A player moves one arm of a game puppet by hand through this piece, pushing with up to 10 N and now and then pulling with 30 N. Its datum is the clamp's axis at the puppet's forearm. There it slips over a round barrel of 6.9 mm, between an 18 mm washer and a 16 mm screw flange, and must turn freely on it before the screw is done up. The clamped part has to be 3 mm thick.

Behind the axis it passes over a nylon strap that stands 2.95 mm off the forearm, with 3 mm of room, so its inner face must be flat. The player's fingers, which take up 80 mm, stay at least 150 mm from the axis. The pack allows 350 mm of length. Yearly need: 80,000.

Buckling decides the section. Pushed from its far end and guided at the clamp, the rod is a strut about 280 mm long. In 3 mm plywood, 16 mm wide and with 5 GPa assumed, it holds π² x 5000 x 36 / 280² = 23 N, over twice the push. If the clamp end wanders it holds less, so I would test it. The plywood's face grain must run along the rod: with the grain across, three-ply has only about 1 GPa, and the rod would buckle at about 4.5 N, under half the push. A pull of 30 N is only 0.8 MPa at the weakest section, beside the clamp's hole.

The length is 290 mm overall, 279.5 mm of it behind the axis. With 80 mm in the hand, about 199 mm stays between fingers and clamp, and the piece fits the pack.

At the clamp the strip widens to a 21 mm square head, so that the 18 mm washer bears on wood all round. The neck has 3 mm fillets. The hole is a hexagon of 7.2 mm across flats; its six flats centre the round barrel with 0.3 mm of play and let it turn freely.

Laser cutting gives the whole outline without a tool and leaves the faces flat, as the strap beneath requires.

The model, in build123d:

```python
"""Rod."""

from build123d import *

PLY = 3
PIVOT_AF = 7.2  # across the flats of the hexagon hole, which centres on the round barrel at any angle
ROD_L, ROD_W, ROD_R = 290, 16, 3  # the handle end
ROD_HEAD, ROD_HEAD_R = 21, 5

with BuildPart() as rod:
    with BuildSketch() as outline:
        RectangleRounded(ROD_HEAD, ROD_HEAD, ROD_HEAD_R)
        RectangleRounded(ROD_L - ROD_HEAD / 2, ROD_W, ROD_R, align=(Align.MAX, Align.CENTER))
        fillet(outline.vertices().filter_by_position(Axis.X, -ROD_HEAD / 2, -ROD_HEAD / 2 + ROD_HEAD_R / 2), ROD_R)  # the neck
        RegularPolygon(PIVOT_AF / 2, 6, major_radius=False, rotation=30, mode=Mode.SUBTRACT)
    extrude(amount=PLY / 2, both=True)

result = rod.part
```
